Design the front cap of a NEMA 17 stepper motor, for 1,500 slides a year; larger motor runs will share its tools.

Measure from the stator's end face, along the axis. The stator is 42 square with a 26.12 bore. The 26.00 rotor turns in that bore and starts 1 mm inside it, so centring is critical. A 5 × 19 × 6 bearing lies from 1 to 7; its inner ring is 9.2 across. The coil ends fill an octagonal ring, 13.9 to 18.25 from the axis and up to 4.5 high, with two pegs 5 high and a moulding gate 0.5 proud outside.

The mounting face is at 8.5, with a 21.96 pilot 2 high and four M3 threads on a 31 square. Tie screws from the rear enter the same four threads by 3.5; mounting screws enter by 4. The bearing pushes forward with up to 175 N, and 7.7 W of heat must get out.

Shared tooling makes die casting worthwhile, and A380 aluminium conducts the heat to the mounting face. The casting gives the octagonal coil room, 5.2 mm deep with 3° of draft, and a central boss for the bearing.

A cast surface cannot hold a 0.06 mm air gap, so the lathe finishes the parts that matter. The 19 mm seat and a 26.11 mm spigot, 0.6 high, are turned in one chucking. The spigot centres the cap in the stator and stays 0.4 mm short of the rotor. Pilot and mounting face are turned too.

The bearing rests on a floor at 7 mm, with 3.5 mm of metal behind it for the thrust. A 10.5 mm hole clears the turning inner ring. The M3 threads go right through the 8.5 mm, so tie and mounting screws share them from opposite sides with 1 mm between their ends. Paint covers the outside; fitted faces are masked.

The part in CadQuery (millimetres):

```python
"""Front cap."""

from math import radians, sqrt, tan
import cadquery as cq

EDGE = 0.3                                  # broken edges and lead-ins
BASE_L = 284
WIDTH = 42
NEMA_SQUARE, PILOT_D, PILOT_H, PILOT_PLAY = 31, 22, 2, 0.04     # NEMA 17 face
FRONT_T, STACK_T = 8.5, 16
CAP_CORNER = 4
ROOM_R, ROOM_DEPTH = 4.3, 5.2               # for the coils' ends
FRONT_ROOM = 18.9                           # clears the insulator's gate, 0.5 proud
CAP_DRAFT, CORE_DRAFT, CAST_FILLET, CAST_STOCK = 1, 3, 0.8, 0.4
SPIGOT_H, SPIGOT_PLAY, SHAFT_HOLE = 0.6, 0.01, 10.5
MOTOR_BEARING = (5, 19, 6, 9.2)             # 635: each takes the thrust one way, and bears 220 N along its axis
STATOR_BORE = 26.12
CUP_T, CUP_RECESS = 6.5, 0.5
MAGNET_T = 2
SPACER_L = 2
STACK_X = BASE_L + FRONT_T
ROTOR_X = STACK_X + STACK_T / 2
ROTOR_HALF = MAGNET_T / 2 - CUP_RECESS + CUP_T
FRONT_BEARING_X = ROTOR_X - ROTOR_HALF - SPACER_L - MOTOR_BEARING[2]
FRONT_SEAT = STACK_X - FRONT_BEARING_X


def turned(profile):
    """A solid of revolution about z through (radius, z) corners."""
    return cq.Workplane("XZ").polyline(profile).close().revolve(360, (0, 0), (0, 1))


def octagon(apothem, corner):
    return (
        cq.Sketch()
        .rect(2 * apothem, 2 * apothem)
        .vertices().chamfer(apothem * (2 - sqrt(2)))
        .reset()
        .vertices().fillet(corner)
        .reset()
    )


def cap_hull():
    """The outside of a die-cast motor cap; z = 0 is the face on the stack."""
    outline = (
        cq.Sketch()
        .rect(WIDTH, WIDTH)
        .vertices().chamfer(CAP_CORNER)
        .reset()
        .vertices().fillet(CAST_FILLET)
        .reset()
    )
    return (
        cq.Workplane("XY", origin=(0, 0, -CAST_STOCK))
        .placeSketch(outline)
        .extrude(FRONT_T + CAST_STOCK, taper=CAP_DRAFT)
    )


def cap_casting():
    slope, nose = tan(radians(CORE_DRAFT)), -SPIGOT_H - CAST_STOCK
    hub = STATOR_BORE / 2 + EDGE
    boss = turned([(0, nose), (hub, nose), (hub + slope * (ROOM_DEPTH - nose), ROOM_DEPTH), (0, ROOM_DEPTH)])
    room = (
        cq.Workplane("XY", origin=(0, 0, -CAST_STOCK))
        .placeSketch(octagon(FRONT_ROOM, ROOM_R))
        .extrude(ROOM_DEPTH + CAST_STOCK, taper=CORE_DRAFT)
        .cut(boss)
        .faces(">Z").edges().fillet(CAST_FILLET)
    )
    return cap_hull().union(boss).cut(room)


def cap_inner_cuts(depth):
    """What the lathe takes from the open side: the rim, the spigot for the stator's bore, the bearing seat."""
    spigot, seat, hole = (STATOR_BORE - SPIGOT_PLAY) / 2, MOTOR_BEARING[1] / 2, SHAFT_HOLE / 2
    return turned([(0, -STACK_T), (WIDTH, -STACK_T), (WIDTH, 0), (spigot, 0), (spigot, -SPIGOT_H + EDGE / 2),
                   (spigot - EDGE / 2, -SPIGOT_H), (seat + EDGE, -SPIGOT_H), (seat, EDGE - SPIGOT_H),
                   (seat, depth), (hole, depth), (hole, STACK_T), (0, STACK_T)])


pilot = (
    cq.Workplane("XY", origin=(0, 0, FRONT_T))
    .circle((PILOT_D - PILOT_PLAY) / 2)
    .extrude(PILOT_H)
    .faces(">Z").edges().chamfer(EDGE)
)

cap = (
    cap_casting()
    .union(pilot)
    .cut(cap_inner_cuts(FRONT_SEAT))
    .copyWorkplane(cq.Workplane("XY", origin=(0, 0, FRONT_T + PILOT_H)))
    .rarray(NEMA_SQUARE, NEMA_SQUARE, 2, 2)
    .hole(3)                            # M3 through: tie screws from behind, mounting screws from the front
)

result = cap
```
